Ten magnets have to sit evenly round the shaft of a small servo motor, on a part that also closes their magnetic circuit.

- Shaft seat: 16.03 js6, 31 mm long, ending at a 19 mm collar. The part is pushed on toward the collar.
- Magnets: arcs 30 mm long spanning 29°, one every 36°, inside radius 14.53 mm, outside radius 16.8 mm. They are bonded on, then wrapped with a band lying on their outsides.
- Torque: 1.91 N m peak, both ways, up to 4,500 rpm, without a key.
- The magnets must find their pitch without a fixture.
- Needed: 30,000 a year.

The flux under surface magnets is nearly steady, so the core can be solid instead of a stack of sheets. Its section is constant, which suits pressing and sintering: the ribs that space the magnets come out of the die at no extra step.

The body is 29 mm across, leaving 0.03 mm for adhesive. Ten ribs, 1.6 mm wide and 0.8 high, stand between the magnets. The gap there is 7°, or 1.77 mm at the magnets' inner radius, so each magnet has under 0.1 mm of play on either side. The ribs stay well below the band.

The bore is trued and reamed to 16 H7. On the given seat that grips by 0.0065 to 0.0355 mm, an estimated 17 N m at the loosest pair. A 0.5 mm lead-in at the collar end starts the press fit straight.

The part in build123d (millimetres):

```python
"""Rotor core."""

from build123d import *

LEAD_IN = 0.5
CORE_BORE = 16
SHEETS = 60
SHEET_T = 0.5
STACK_L = SHEETS * SHEET_T
POLES = 10
CORE_D = 29
RIB_W = 1.6
RIB_H = 0.8
CUT = Mode.SUBTRACT


def outline(corners, plane=Plane.XY):
    """A sketch through corners (x, y) or (x, y, radius)."""
    area = sum(a[0] * b[1] - b[0] * a[1] for a, b in zip(corners, corners[1:] + corners[:1]))
    with BuildSketch(plane) as sketch:
        Polygon(*[corner[:2] for corner in (corners if area > 0 else corners[::-1])], align=None)
        for x, y, *radius in corners:
            if radius:
                fillet(sketch.vertices().sort_by_distance((x, y, 0))[0], radius[0])
    return sketch.sketch


def half_section(corners):
    """A sketch of (radius, z) corners, to be revolved about z."""
    return outline(corners, Plane.XZ)


def rotor_core_outline():
    with BuildSketch() as sketch:
        Circle(CORE_D / 2)
        with PolarLocations(CORE_D / 2, POLES, 180 / POLES):
            Rectangle(2 * RIB_H, RIB_W)
    return sketch.sketch


with BuildPart() as part:
    extrude(rotor_core_outline(), STACK_L)
    r = CORE_BORE / 2
    revolve(half_section([(0, 0), (r + LEAD_IN, 0), (r, LEAD_IN), (r, STACK_L), (0, STACK_L)]), Axis.Z, mode=CUT)

result = part.part
```
